- Passes charging current from a dock to a robotic mower each time it parks.
- Datum: the contact's outermost face, y = 0, with y pointing into the mower; z from the middle plane of its support.
- Support: a plastic tongue 23 mm wide, from its root at y = 13 to its tip at y = 1.6 mm. It is 2.7 mm thick at the root and 2.5 mm at the tip. The contact is bonded to it.
- The dock touches the outer 6.5 mm; a plastic sleeve covers the rest of the tongue.
- A housing wall stands from y = 32 to about 35.5. Behind it a 0.75 mm² class wire is soldered on, through a 7 mm hole centred at z = 2.
- 1.5 A at up to 21 V, several dockings a day.
- Rain, wet grass and rubbing.
- 200,000 a year, two per mower.

So that the dock can touch above, below or on the end, the contact wraps the tongue as a U. It is folded from 0.6 mm brass strip, which conducts well, bends without cracking and solders easily. Nickel plating protects it from wet grass and rubbing.

The U is 22 mm wide and 4.0 mm thick outside, with a 2.8 mm gap that leaves 0.05 mm at the root to 0.15 mm at the tip for glue on each side of the tongue. Its inner bends have a 1 mm radius. The tongue stops 1.6 mm short of the outer face, which leaves room for them. The legs are 27 mm long. The tongue backs them from y = 1.6 to 13, which gives 2 × 22 × 11.4 = 500 mm² to bond; the other 14 mm stand free and reach toward the wall.

One leg runs on as a tab, 5 mm wide and 14 mm long. It passes through the 7 mm hole and ends at y = 41, behind the wall, with a 1.6 mm eye for the wire. The eye's centre lies at y = 38.5, which brings the whole eye 2 mm clear of the wall. A tab 3 mm shorter would put the centre at y = 35.5, level with the wall's inner face, and leave half of the eye in the hole. Even at the eye the section is 3.4 × 0.6 = 2 mm², ample for 1.5 A.

Piercing, cropping and folding all run from strip in one tool.

The part in OpenSCAD (millimetres):

```openscad
// Charging contact. A U of strip; its back lies on z = 0 and its legs point up. One leg ends in a solder tab.
// Here z is the brief's y, and x is the brief's z.

$fn = 96;
eps = 0.01;

CONTACT_W = 22;
CONTACT_T = 0.6;
CONTACT_L = 27;
TONGUE_T = 2.8;
CONTACT_BEND = 1;
SOLDER_TAB = [5, 14, 1.6];  // width, length and eye; the whole eye stands behind the housing's wall

half = TONGUE_T / 2 + CONTACT_T;
inner = TONGUE_T / 2;
width = SOLDER_TAB[0];
length = SOLDER_TAB[1];
eye = SOLDER_TAB[2];

// A section in (x, z), square at the top and rounded by r at the bottom.
module u_section(half_width, bottom, top, r) {
    hull() {
        for (side = [-1, 1])
            translate([side * (half_width - r), bottom + r])
                circle(r);
        translate([-half_width, bottom + r])
            square([2 * half_width, top - bottom - r]);
    }
}

// The bent strip in (x, z), with one leg as long as the solder tab.
module strip_section() {
    difference() {
        union() {
            u_section(half, 0, CONTACT_L, CONTACT_BEND + CONTACT_T);
            translate([0, CONTACT_L - 1])
                square([half, length + 1]);
        }
        u_section(inner, CONTACT_T, CONTACT_L + length + 1, CONTACT_BEND);
    }
}

module contact() {
    difference() {
        rotate([90, 0, 0])
            linear_extrude(height = CONTACT_W, center = true)
                strip_section();

        // the long leg narrows to the solder tab
        for (side = [0, 1])
            mirror([0, side, 0])
                translate([0, width / 2, CONTACT_L])
                    cube([half + 1, (CONTACT_W - width) / 2 + eps, length + eps]);

        // eye
        translate([0, 0, CONTACT_L + length - width / 2])
            rotate([0, 90, 0])
                cylinder(d = eye, h = half + 1);
    }
}

contact();
```
